- One hollow link in the free-swinging tail of a toy whale. Datum: the front hinge's upright axis; heights from the whale's keel, mm.
- Link ahead: two round ears, radius 4.5, inner faces at z = 28.7 and 47.5. This link swings ±17° and is stopped there by plates in the link ahead, at z = 32.8 and 40.2.
- Link behind: hinge 18 mm back; its tongues need faces at z = 31.1 and 45.2. It also swings ±17° and must be stopped by this link.
- Pins: 2 mm, 3 mm heads on top, knurled just under the head, put in from above. The front pin must turn with this link.
- Outline: half width 11.2 at the front hinge, 9.8 at the rear one.
- A 6 mm thick foam float goes in from the front.
- 70 N pull along the tail; 10 N across its end, 85 mm back, at full swing.
- 200,000 a year.

Pull first: 70 N splits over two tongues. Each has a nose of radius 3.4 mm and is 1.8 mm thick, so (6.8 - 2.1) x 1.8 = 8.5 mm² beside the larger hole and about 4 MPa. The push at full swing is harder: 10 N x 85 mm over a half width of 11 mm puts nearly 80 N on the front edge. The wall is 1.3 mm ABS, and that case I want tested.

The tongues sit 0.3 mm inside the ears ahead. The upper hole is 1.98 mm and grips the pin, while the lower is 2.1 mm and lets it slip through during pressing. At the rear, ears of radius 4.2 mm have loose holes, 3.25 mm for the head and 2.25 mm for the tip.

The front edge is cut back for 18° of swing, so the plates ahead stop it before the skins meet. The rear edge itself stops the next link at 17°. The ring is moulded along its length, with tongue faces drafted 0.6° and two slides for the hinge holes.

The part in CadQuery (millimetres):

```python
"""Tail ring 5."""

import math
import cadquery as cq

THIN = 1.3  # the ring's wall
PLAY = 0.25
TAIL = (  # x, half width, keel, widest line, crown
    (150, 24, 7, 30, 61.4),
    (165, 22.3, 10.3, 31.5, 60.4),
    (199, 18, 17, 35, 57.8),
    (223, 15.2, 20.5, 36, 55.2),
    (244, 13, 23.3, 36.5, 52.7),
    (265, 11.2, 25.8, 37, 50.3),
    (283, 9.8, 28.2, 37.5, 48),
    (299, 8.3, 30.6, 38, 45.7),
    (310, 7.2, 32.3, 38, 44.1),
)
TAIL_FULLNESS = 2.15
HINGE_X = (165, 199, 223, 244, 265, 283, 299)
SWING = 17
EAR_R = (7, 6, 5.5, 5, 4.5, 4.2, 4)
EDGE_SWEEP = (32, 33, 32, 29, 24, 14, -6)  # how far the side of a rear edge lies ahead of its hinge, in degrees
EDGE_HOLLOW = 12  # the edge leaves the ear this much steeper than its chord
EAR_GAP = 0.4
EAR_PLAY = 0.3  # between an ear and its tongue
EAR_TOP, EAR_BOTTOM = 2.8, (3.7, 3.4, 3.2, 3, 2.9, 2.9, 2.9)  # thickness of the ears at the pin
TONGUE_R, TONGUE_FLARE = (4, 4.2, 4, 3.7, 3.4, 3.1, 2.8), (20, 22, 22, 22, 22, 22, 12)
TONGUE_T, TONGUE_DRAFT = (2, 2, 2, 1.8, 1.8, 1.8, 1.8), 0.6
DECKED = 4  # two decks brace each of the first rings: how many rings
STOP_PROUD = 1  # the decks meet the next ring so many degrees before the edges would
PIN_D = 2
PIN_HEAD_D = 3
PIN_SLIP = 0.1
KNURL_PRESS = 0.02  # a plain shank's press; the knurl bites deeper


def blend(rows, x):
    """The row at x, on curves through the given rows that never overshoot them."""
    knots = [r[0] for r in rows]
    k = min(max(sum(r[0] <= x for r in rows) - 1, 0), len(rows) - 2)
    rates = [[(v - u) / (q - p) for u, v in zip(a[1:], b[1:])] for a, b, p, q in zip(rows, rows[1:], knots, knots[1:])]
    slopes = [[2 * p * q / (p + q) if p * q > 0 else 0 for p, q in zip(rates[max(i - 1, 0)], rates[min(i, len(rates) - 1)])] for i in (k, k + 1)]
    h = knots[k + 1] - knots[k]
    t = (x - knots[k]) / h
    return [(1 + 2 * t) * (1 - t) ** 2 * a + t * (1 - t) ** 2 * h * p + t * t * (3 - 2 * t) * b + t * t * (t - 1) * h * q
            for a, b, p, q in zip(rows[k][1:], rows[k + 1][1:], *slopes)]


def steps(a, b, count):
    return [a + (b - a) * k / (count - 1) for k in range(count)]


def rise(run, degrees):
    return run * math.tan(math.radians(degrees))


def arch_points(half, high, fullness, shares):
    """Points (y, z) at these shares of the way over an arch from +half to -half, and the arch's length. Fullness 2 is an ellipse."""
    fine = []
    for t in steps(0, math.pi, 301):
        up = abs(math.sin(t)) ** (2 / fullness)
        y = half * math.copysign(abs(math.cos(t)) ** (2 / fullness), math.cos(t))
        fine.append((y, high * up))
    run = [0]
    for a, b in zip(fine, fine[1:]):
        run.append(run[-1] + math.dist(a, b))
    spots = [(min(sum(r <= s * run[-1] for r in run), len(run) - 1), s * run[-1]) for s in shares]
    return [[a + (b - a) * (s - run[i - 1]) / (run[i] - run[i - 1]) for a, b in zip(fine[i - 1], fine[i])] for i, s in spots], run[-1]


def arch(x, z, half, high, fullness, spans=12):
    """Half a section across x, that stands on the height z."""
    points, length = arch_points(half, high, fullness, steps(0, 1, spans + 1))
    ways = [cq.Vector(0, 0, way * math.copysign(length / spans, high)) for way in (1, -1)]
    return cq.Edge.makeSpline(
        [cq.Vector(x, u, z + v) for u, v in points],
        tangents=ways,
        parameters=[float(i) for i in range(spans + 1)],
        scale=False,
    )


def oval_body(rows, start, end, wall=0.0, shift=0.0):
    """A smooth solid along x through rows like TAIL's, moved by shift."""
    sections = []
    for x in steps(start, end, 8):
        half, keel, mid, crown = blend(rows, x)
        sections.append(cq.Wire.assembleEdges(
            [arch(x + shift, mid, half - wall, high, TAIL_FULLNESS) for high in (crown - wall - mid, keel + wall - mid)]
        ))
    return cq.Workplane(obj=cq.Solid.makeLoft(sections))


def polar(r, degrees):
    return cq.Vector(r * math.cos(math.radians(degrees)), r * math.sin(math.radians(degrees)), 0)


def edge_corner(k):
    """Where the rear edge at hinge k leaves the side, measured from that hinge."""
    half = blend(TAIL, HINGE_X[k])[0]
    for _ in range(3):
        half = blend(TAIL, HINGE_X[k] - rise(half, EDGE_SWEEP[k]))[0]
    return cq.Vector(-rise(half, EDGE_SWEEP[k]), half, 0)


def ahead_of(k, swing=0.0, gap=0.0):
    """All that lies ahead of the rear edge at hinge k, and what that edge sweeps as it swings."""
    reach, r = edge_corner(k).Length, EAR_R[k]
    leave = EDGE_SWEEP[k] + math.degrees(math.asin(r / reach)) + EDGE_HOLLOW * (r / EAR_R[0]) ** 2
    start, way = polar(r, leave - swing), polar(1, leave - swing + 90)
    corner = polar(reach, 90 + EDGE_SWEEP[k] - swing)
    flank = cq.Edge.makeTangentArc(start, way, corner)
    middle = flank.positionAt(0.5)
    out = corner + flank.tangentAt(1) * 3
    body = (
        cq.Workplane("XY", origin=(0, 0, -20))
        .moveTo(-200, -60)
        .lineTo(out.x, -60)
        .lineTo(out.x, -out.y)
        .lineTo(corner.x, -corner.y)
        .threePointArc((middle.x, -middle.y), (start.x, -start.y))
        .threePointArc((r, 0), (start.x, start.y))
        .threePointArc((middle.x, middle.y), (corner.x, corner.y))
        .lineTo(out.x, out.y)
        .lineTo(out.x, 60)
        .lineTo(-200, 60)
        .close()
        .extrude(120)
    )
    if gap:
        body = body.union(pin_hole(0, 0, -20, 100, 2 * (r + gap)))
    return body


def ear_faces(k):
    """Heights of the inner faces of the lower and the upper ear at hinge k."""
    _, keel, _, crown = blend(TAIL, HINGE_X[k])
    return keel + EAR_BOTTOM[k], crown - EAR_TOP


def pin_hole(x, y, z0, z1, d):
    return cq.Workplane("XY", origin=(x, y, z0)).circle(d / 2).extrude(z1 - z0)


def tongue_faces(k, side):
    """Heights of the outer and the inner face of the upper (1) or lower (-1) tongue at hinge k."""
    outer = ear_faces(k)[side > 0] - side * EAR_PLAY
    return outer, outer - side * TONGUE_T[k]


def tongue_plan(k, reach):
    """A round nose on the axis of hinge k, whose flanks flare toward the ring's wall."""
    start = polar(TONGUE_R[k], 90 + TONGUE_FLARE[k])
    wide = start.y + rise(reach - start.x, TONGUE_FLARE[k])
    return (
        cq.Workplane("XY", origin=(0, 0, -20))
        .moveTo(start.x, start.y)
        .threePointArc((-TONGUE_R[k], 0), (start.x, -start.y))
        .lineTo(reach, -wide)
        .lineTo(reach, wide)
        .close()
    )


def ear_pad(k, side, x):
    """The flat inside an ear whose hinge lies at x; it runs out forward into the ring's wall."""
    z = ear_faces(k)[side > 0]
    flat = [(x + u, z - side * rise(u, TONGUE_DRAFT)) for u in (20, -TONGUE_R[k] - 0.5)]
    return (
        cq.Workplane("XZ")
        .polyline([*flat, (x - 25, z + side * 10), (x + 20, z + side * 10)])
        .close()
        .extrude(30, both=True)
    )


def swept_ahead(k):
    """All that lies ahead of the front edge of the link behind hinge k."""
    return ahead_of(k, SWING + STOP_PROUD * (0 < k <= DECKED), EAR_GAP)


def spine(k, side):
    """The pad inside a ring that carries the tongue of hinge k. Its face is drafted for a core drawn forward."""
    z = tongue_faces(k, side)[1]
    flat = [(u, z - side * rise(u, TONGUE_DRAFT)) for u in (-30, 60)]
    return (
        cq.Workplane("XZ")
        .polyline([*flat, (60, z + side * 30), (-30, z + side * 30)])
        .close()
        .extrude(40, both=True)
        .intersect(tongue_plan(k, 50).extrude(120))
    )


def tongue(k, side):
    """The spine's front end, which reaches in between the ears ahead. Its outer face is drafted too."""
    under_ear = (
        pin_hole(0, 0, 0, -side * 2 * TONGUE_T[k], 2 * (EAR_R[k] + 2))
        .rotate((0, 0, 0), (0, 1, 0), -side * TONGUE_DRAFT)
        .translate((0, 0, tongue_faces(k, side)[0]))
    )
    return spine(k, side).intersect(under_ear)


def tongue_hole(k, side):
    outer, inner = tongue_faces(k, side)
    return pin_hole(0, 0, inner - side * 0.1, outer + side * 20, PIN_D - KNURL_PRESS if side > 0 else PIN_D + PIN_SLIP)


def ear_hole(k, side, x):
    face = ear_faces(k)[side > 0]
    return pin_hole(x, 0, face - side * 0.1, face + side * 20, (PIN_HEAD_D if side > 0 else PIN_D) + PLAY)


def ring_body(k, wall=0.0):
    return oval_body(TAIL, HINGE_X[k] - 13 - wall, HINGE_X[k + 1] + 9 + wall, wall, -HINGE_X[k])


k = 4

pitch = HINGE_X[k + 1] - HINGE_X[k]
room = ring_body(k, THIN)
for side in (1, -1):
    room = room.cut(ear_pad(k + 1, side, pitch)).cut(spine(k, side))

part = (
    ring_body(k)
    .intersect(ahead_of(k + 1).translate((pitch, 0, 0)))
    .cut(swept_ahead(k))
    .cut(room)
)
for side in (1, -1):
    part = part.union(tongue(k, side)).cut(tongue_hole(k, side)).cut(ear_hole(k + 1, side, pitch))

result = part
```
